The floor frame of a wet stone-carving machine is welded from hollow steel beams, and five beam ends stay open. Design the piece that closes them.

- Beam section: 200 mm high, 120 mm wide, wall 10 mm, outer corners of 15 mm radius, sawn square.
- Water and marble grit must stay out of the beam for its whole life.
- Nothing may stand out past the beam's sides, where people walk and hoses are dragged.
- It carries no load except kicks and knocks from trolleys.
- It is painted together with the finished frame.
- 200 a year.

The end has to be shut for good, so a welded steel plate suits it better than a plastic plug, which grit and knocks would loosen. Mild steel S235 welds to the beam and takes the same paint.

The plate has the beam's outline, drawn in by 5 mm all round: 110 × 190 mm with 10 mm corners. A smaller plate set inside the beam would leave a pocket for slurry, and one larger than the beam would leave an edge to catch a foot or a hose.

Those 5 mm are the room for its weld. With a plate of the beam's full size, a bead along the seam stands a millimetre or two past the sides, and grinding it flush takes away much of what keeps the water out. The smaller plate lies on the end of the 10 mm wall, and an unbroken fillet weld of 3 mm throat (4.2 mm legs) fits on the ledge round it.

It carries no load, so 6 mm is enough against knocks and is still easy to weld to a 10 mm wall. It is cut by laser, with no holes and no bends, and fits either way round.

The part in CadQuery (millimetres):

```python
"""Beam cap."""

import cadquery as cq

BEAM_W = 120
BEAM_H = 200
BEAM_R = 15
CAP_LEDGE = 5                                 # left free on the beam's end, all round the cap, for its fillet weld
CAP_T = 6

result = (
    cq.Workplane("XY")
    .rect(BEAM_W - 2 * CAP_LEDGE, BEAM_H - 2 * CAP_LEDGE)
    .extrude(CAP_T)
    .edges("|Z")
    .fillet(BEAM_R - CAP_LEDGE)
)
```
